We need the bar that cables are tied to in front of a 19-inch rack. Take the front face of the posts and the rack's centre line as datum.

- Fixing holes: 232.55 mm each side of centre, ±0.8 mm, 9.5 mm square with cage nuts. Screws are M5, some M6, some with 15 mm washers.
- The posts' inner edges are 225 mm or more from centre.
- The next bar up or down may be only 12.7 mm away, centre to centre.
- Cables are tied at least 85 mm in front of the posts, over a straight width of 300 mm or more. The bar itself may stand no more than 120 mm out.
- Load: 50 N downward anywhere on that width, with no lasting bend over 1 mm.

Hands and cable jackets rub on it, in dry indoor air. It should be black, weigh under 200 g and cost about a dollar. We make 50,000 a year.

Cables want a smooth bar and the posts want flat feet, so I bend one round S355 rod and press its ends flat. There is no weld, which suits the price.

The load hangs about 100 mm out and twists the feet. With 50 N at one end of the straight, the near tab takes about 43 N x 99.6 mm = 4.3 N m, or 318 MPa against a yield of 355. The 6.35 mm rod presses to 12.45 x 2.54 mm: wide enough to bridge the square hole, and just under 12.7 mm when painted. A 6.5 mm rod would come out too wide.

Legs at 75 degrees leave 335 mm of straight span, its back 97.65 mm from the posts and its front at 104. The 11 x 6.5 mm slots take up the holes' scatter and pass M6. The tabs lie flush with the rod's back, so nothing stands behind the post's face.

The wire former does all the shaping. Brushing and black powder coat follow. Lasting set is to be tested.

The part in FreeCAD (millimetres):

```python
"""Lacing bar. Y = 0 is the axis of the rod's ends: the posts' front face is at Y = +3.175, and the span stands out towards -Y."""

from math import cos, radians, sin, sqrt, tan

import FreeCAD as App
import Part
from FreeCAD import Vector

ROD_D = 6.35  # 1/4 inch wire
LENGTH = 485  # over the tips
DEPTH = 104  # from the face of the posts to the front of the span
SPAN = 350  # between the corners of the centre line
BEND_ANGLE = 75
BEND_R = 9.5  # on the centre line
TAB_L = 20  # seats a 15 rack washer at either centre of the slot
TAB_T = 0.4 * ROD_D
TAB_W = 1.96 * ROD_D
RAMP_L = 1.2 * ROD_D
EDGE_R = 0.5  # pressed edges
TIP_R = 40  # crowned tip
RACK_HOLES = 465.1
SLOT_L = 11
SLOT_W = 6.5
OFFSET = DEPTH - ROD_D
KNEE_X = SPAN / 2 + OFFSET / tan(radians(BEND_ANGLE))
TIP_X = LENGTH / 2
SLOT_X = RACK_HOLES / 2
FLAT_X = TIP_X - TAB_L
ROUND_X = FLAT_X - RAMP_L

X_AXIS = Vector(1, 0, 0)
Y_AXIS = Vector(0, 1, 0)


def line(a, b):
    return Part.LineSegment(a, b).toShape()


def arc(a, b, c):
    return Part.Arc(a, b, c).toShape()


# Centre line of the right leg and stub, from the end of the straight span
half_angle = radians(BEND_ANGLE) / 2
setback = BEND_R * tan(half_angle)  # from a corner to the ends of its bend
inset = BEND_R / cos(half_angle) - BEND_R  # from a corner to the middle of its bend
along_leg = Vector(cos(2 * half_angle), sin(2 * half_angle), 0) * setback
to_bend = Vector(-sin(half_angle), cos(half_angle), 0) * inset
corner = Vector(SPAN / 2, -OFFSET, 0)
knee = Vector(KNEE_X, 0, 0)
span_end = corner - X_AXIS * setback
stub_start = knee + X_AXIS * setback
centre_line = Part.Wire(
    [
        arc(span_end, corner + to_bend, corner + along_leg),
        line(corner + along_leg, knee - along_leg),
        arc(knee - along_leg, knee - to_bend, stub_start),
        line(stub_start, Vector(ROUND_X, 0, 0)),
    ]
)

# The circle starts at the front, +Y
circle = Part.makeCircle(ROD_D / 2, Vector(0, 0, 0), X_AXIS)
circle = circle.rotated(Vector(0, 0, 0), X_AXIS, -90)
rod = centre_line.makePipeShell([Part.Wire(circle.translated(span_end))], True, False)

# Pressed end and its ramp
front = ROD_D / 2
back = front - TAB_T
top = TAB_W / 2
mid = EDGE_R * (1 - sqrt(0.5))  # from the sides to the middle of a rounded edge
round_centre = Vector(ROUND_X, 0, 0)
flat_centre = Vector(FLAT_X, (front + back) / 2, 0)


def flat_point(y, z):
    return Vector(FLAT_X, y, z)


def round_point(direction):
    return round_centre + direction * (ROD_D / 2 / direction.Length)


def round_arc(a, b):
    """Arc of the rod's section that faces the same way as a to b on the flat section."""
    start = (a - flat_centre) * (1 / (a - flat_centre).Length)
    end = (b - flat_centre) * (1 / (b - flat_centre).Length)
    return arc(round_point(start), round_point(start + end), round_point(end))


# Around the flat section, from the middle of its front
p0 = flat_point(front, 0)
p1 = flat_point(front, top - EDGE_R)
p2 = flat_point(front - EDGE_R, top)
p3 = flat_point(back + EDGE_R, top)
p4 = flat_point(back, top - EDGE_R)
p5 = flat_point(back, -top + EDGE_R)
p6 = flat_point(back + EDGE_R, -top)
p7 = flat_point(front - EDGE_R, -top)
p8 = flat_point(front, -top + EDGE_R)
flat_edges = [
    line(p0, p1),
    arc(p1, flat_point(front - mid, top - mid), p2),
    line(p2, p3),
    arc(p3, flat_point(back + mid, top - mid), p4),
    line(p4, p5),
    arc(p5, flat_point(back + mid, -top + mid), p6),
    line(p6, p7),
    arc(p7, flat_point(front - mid, -top + mid), p8),
    line(p8, p0),
]
corners = [p0, p1, p2, p3, p4, p5, p6, p7, p8]
round_edges = [round_arc(a, b) for a, b in zip(corners, corners[1:] + corners[:1])]

ramp_faces = [Part.makeRuledSurface(r, f) for r, f in zip(round_edges, flat_edges)]
ramp_faces.append(Part.Face(Part.Wire(round_edges)))
ramp_faces.append(Part.Face(Part.Wire(flat_edges)))
ramp = Part.makeSolid(Part.makeShell(ramp_faces))

# The blank runs 1 mm past the tip, for the crown to trim
tab = Part.makeBox(TAB_L + 1, TAB_T, TAB_W, Vector(FLAT_X, back, -top))
long_edges = [e for e in tab.Edges if e.BoundBox.XLength > TAB_L]
tab = tab.makeFillet(EDGE_R, long_edges)

# Crowned tip and screw slot
crown = Part.makeCylinder(TIP_R, 2 * ROD_D, Vector(TIP_X - TIP_R, -ROD_D, 0), Y_AXIS)

slot_left = SLOT_X - (SLOT_L - SLOT_W) / 2
slot_right = SLOT_X + (SLOT_L - SLOT_W) / 2
s1 = Vector(slot_left, -ROD_D, -SLOT_W / 2)
s2 = Vector(slot_right, -ROD_D, -SLOT_W / 2)
s3 = Vector(slot_right, -ROD_D, SLOT_W / 2)
s4 = Vector(slot_left, -ROD_D, SLOT_W / 2)
slot_outline = Part.Wire(
    [
        line(s1, s2),
        arc(s2, Vector(SLOT_X + SLOT_L / 2, -ROD_D, 0), s3),
        line(s3, s4),
        arc(s4, Vector(SLOT_X - SLOT_L / 2, -ROD_D, 0), s1),
    ]
)
slot = Part.Face(slot_outline).extrude(Y_AXIS * (2 * ROD_D))
tab = tab.common(crown).cut(slot)

right = rod.fuse(ramp).fuse(tab)

# Left half
left = right.mirror(Vector(0, 0, 0), X_AXIS)

# Straight span between the halves
span = Part.makeCylinder(
    ROD_D / 2, 2 * span_end.x, Vector(-span_end.x, -OFFSET, 0), X_AXIS
)
result = span.fuse(right).fuse(left)
Part.show(result)
```
